- Cylinder barrel of a support leg on a model crane: 40 mm stroke, 3 MPa, about 150 N.
- Piston: 7.95 mm across, 4.5 mm long, with an O-ring of 8.4 mm outside diameter for an 8 mm bore.
- Upper end: stands in a 10.05 mm socket of a swivel hub. The socket's floor is 4 mm from the hub's axis, which is the datum.
- Drawn in, the foot's underside lies 61.7 mm beyond the bore's floor. It must be 91.2 mm from the datum.
- Lower end: a gland with a socket 6.7 mm deep. Its first 2.65 mm is a smooth 10.6 mm skirt over a 9 × 0.8 O-ring; M10 × 0.5 follows. It is backed off by up to one turn to aim its port.
- An M3 hose port feeds the piston side; its fitting is 5 mm across and needs a flat 5.4 mm long.
- Near the ground, bumped and wet at times.
- 600 a year.

Stainless 303 bar is drilled, honed and ground, so the leg stays bright without paint that would chip.

**Length.** The foot has to be 91.2 mm from the hub's axis. Taking off 4 mm for the socket and 61.7 mm for piston, rod and foot leaves 25.5 mm of solid bar behind the bore. The bore is 44.25 mm deep for stroke and piston.

**Wall.** The outside is 10 mm, so the wall is 1 mm. At the O-ring groove it is 0.65 mm: 3 × 4 / 0.65 = 18 MPa.

**Port.** It lies 3.6 mm behind the bore's floor and meets a 4 mm duct on the axis. Its flat is 4.3 mm from the axis; beside the bore it would leave only 0.3 mm of wall. Here it ends 0.9 mm short of the floor.

**Mouth.** A cone 0.9 mm long opens to 8.66 mm, wider than the piston's ring, and blends into the bore with a 0.5 mm radius.

A shallow groove runs round the head.

The part in CadQuery (millimetres):

```python
"""Front leg barrel. z = 0 is the floor of the bore, 29.5 mm from the hub's axis; +Z points down, to the gland."""

import math
import cadquery as cq

FINE = 0.5  # pitch of all cylinder threads
EDGE = 0.3  # lead-in chamfers
PORT = 3
PISTON_L = 4.5
LEAD_IN = 0.9
BORE_CONE = 0.33
BORE_BLEND = 0.5  # radius from a lead-in cone into its bore (ISO 3601-2)
SEAL_GROOVE = 1.2
SEAL_LAND = 1.2
LAND = 0.5
GLAND_PLAY = FINE / 2  # a gland is screwed home, backed off up to one turn to aim its port, and locked
LEG_BORE, LEG_ROD, LEG_D, LEG_STROKE = 8, 4, 10, 40
LEG_BORE_L = LEG_STROKE + PISTON_L - GLAND_PLAY
GLANDS = {"leg": (12, 15, LEG_D, 6.7, LEG_ROD, 5, 10.2, 5.3, 0)}
PORT_FLAT = 5.4
DUCT = 4
FRONT_HEAD = (LEG_D, 13, 25.5, 3.6)
HEAD_SEAM = (-6, 0.5, 0.2)  # round a front leg: place, width, depth


def drilled(d, depth):
    """A blind hole with the point of a 118 degree drill."""
    return (
        cq.Workplane("XZ")
        .polyline([(0, 0), (d / 2, 0), (d / 2, -depth), (0, -depth - 0.3 * d)])
        .close()
        .revolve(360, (0, 0, 0), (0, 1, 0))
    )


def port_depth(flat, room):
    """Of a thread that runs through to a room of this diameter."""
    return flat - room / 2 + 2


def port(flat, z, room):
    """A flat for the fitting, and its M3 port."""
    relief = cq.Workplane("XY", origin=(flat, 0, z)).box(3, 20, PORT_FLAT, centered=(False, True, True))
    thread = cq.Workplane("YZ", origin=(flat, 0, z)).circle(PORT / 2).extrude(-port_depth(flat, room))
    return relief.union(thread)


def leg_land():
    """Where the land under the gland's skirt begins."""
    return LEG_BORE_L + GLAND_PLAY - GLANDS["leg"][3]


d, _, solid, behind = FRONT_HEAD
r, bore, (seam, width, depth) = LEG_D / 2, LEG_BORE / 2, HEAD_SEAM
end = LEG_BORE_L
groove_z = leg_land() + SEAL_LAND
cone = math.atan2(BORE_CONE, LEAD_IN)
blend = BORE_BLEND * math.tan(cone / 2)

body = (
    cq.Workplane("XZ")
    .moveTo(0, -solid)
    .lineTo(d / 2 - 0.5, -solid)
    .lineTo(d / 2, 0.5 - solid)
    .lineTo(r, seam - width / 2)
    .lineTo(r - depth, seam - width / 2)
    .lineTo(r - depth, seam + width / 2)
    .lineTo(r, seam + width / 2)
    .lineTo(r, leg_land())
    .lineTo(r + LAND / 2, leg_land())
    # From the land behind the seal, over groove and thread, round the mouth and into the bore.
    .lineTo(r + LAND / 2, groove_z)
    .lineTo(r - 0.35, groove_z)
    .lineTo(r - 0.35, groove_z + SEAL_GROOVE)
    .lineTo(r, groove_z + SEAL_GROOVE)
    .lineTo(r, end - EDGE)
    .lineTo(r - EDGE, end)
    .lineTo(bore + BORE_CONE, end)
    .lineTo(bore + blend * math.sin(cone), end - LEAD_IN + blend * math.cos(cone))
    .tangentArcPoint((bore, end - LEAD_IN - blend), relative=False)
    .lineTo(bore, 0)
    .lineTo(0, 0)
    .close()
    .revolve(360, (0, 0, 0), (0, 1, 0))
)

result = body.cut(drilled(DUCT, behind + PORT / 2 + 0.1)).cut(port(d / 2 - 0.7, -behind, DUCT))
```
